The forearm tube of an arm support swings about an upright axis between two lugs. We need the hub that turns there; 200 a year.

Datum is the upper face of the lower lug, with the other lug 71 mm above it. The hub runs on two 6001 bearings (12 x 28 x 8, inner ring 17.1 outside). A spacer tube, 16 outside, holds their inner rings 54 mm apart, and the pin clamps rings and spacer together.

The tube's socket block sits on the hub with a saddle of 17.5 mm radius, 22 wide and 42 high. Two M5 screws hold it, 15.5 and 44.5 mm above datum, with their tips ending 9 mm from the axis. Somebody leaning on the cradle puts 75 N m on the hub through this block. It must turn freely, and no fitting of shims is allowed.

Bearings as far apart as the lugs allow keep the forces low. The hub is 70 long, with 0.5 mm free at each end, and the bearing centres are 62 apart: 75 N m / 0.062 = 1.2 kN on each, about half the static rating of a 6001.

It is turned from 6061-T6 and black anodised. The seats are 27.985 for a press fit. The lower one is 8 deep and the upper one 8.2, so the shoulders stand 53.8 apart, 0.2 less than the inner rings on their spacer. Two seats 8 deep would miss the need to turn freely without shims: the bearings have only some hundredths of axial play, and where the shoulders come out 0.1 further apart than the spacer is long, the pin pinches them. The upper bearing is pressed in by both rings until its inner ring meets the spacer, while the lower one is held under both of its own, and the upper outer ring stands 0.2 short of its shoulder. A relief of 24 x 1 keeps each shoulder off the inner ring.

Between the seats the bore is only 17, which clears the spacer and leaves a 9 mm wall. The M5 screws get 8.5 mm of thread there and stop short of the bore. The outside is 35 to suit the saddle.

The model, in CadQuery:

```python
"""Tube barrel, the hub. z = 0 is its lower end, 0.5 above the lower lug's upper face.

TIP_LUG, TUBE_Z, BARREL_Z and BLOCK_SCREWS are heights from a level 13 above that face.
"""

import cadquery as cq

LEAD = 0.5  # lead-in of bores and shaft ends
SEAT_TIGHT = 0.015
SWIVEL_BEARING = 12, 28, 8, 17.1  # bore, outside, width, inner ring
SWIVEL_SEAT = SWIVEL_BEARING[1] - SEAT_TIGHT
BARREL_D, BARREL_L, BARREL_GAP = 35, 70, 0.5
BARREL_BORE, RELIEF_D, RELIEF_L = 17, 24, 1
SHOULDER_PLAY = 0.2  # the upper outer ring stands this far short of its shoulder, so that the pin can't pinch the bearings
LUG_T = 5
TIP_LUG = -18
TUBE_Z = 17
BLOCK_SCREW = 14.5

BARREL_Z = TIP_LUG + LUG_T + BARREL_GAP
BLOCK_SCREWS = TUBE_Z - BLOCK_SCREW, TUBE_Z + BLOCK_SCREW


def barrel_room():
    """Two bearing seats, each relieved for the inner ring, and the way of the spacer between them."""
    seat, width = SWIVEL_SEAT / 2, SWIVEL_BEARING[2]
    lower, upper = (
        [
            (0, 0),
            (seat + LEAD, 0),
            (seat, LEAD),
            (seat, depth),
            (RELIEF_D / 2, depth),
            (RELIEF_D / 2, depth + RELIEF_L),
            (BARREL_BORE / 2, depth + RELIEF_L),
        ]
        for depth in (width, width + SHOULDER_PLAY)
    )
    corners = lower + [(r, BARREL_L - z) for r, z in reversed(upper)]
    return cq.Workplane("XZ").polyline(corners).close().revolve(360, (0, 0), (0, 1))


screw_holes = (
    cq.Workplane("YZ")
    .pushPoints([(0, z - BARREL_Z) for z in BLOCK_SCREWS])
    .circle(2.5)
    .extrude(BARREL_D / 2)
)

barrel = (
    cq.Workplane("XY")
    .circle(BARREL_D / 2)
    .extrude(BARREL_L)
    .edges("%CIRCLE")
    .chamfer(LEAD)
    .cut(barrel_room())
    .cut(screw_holes)
)

result = barrel
```
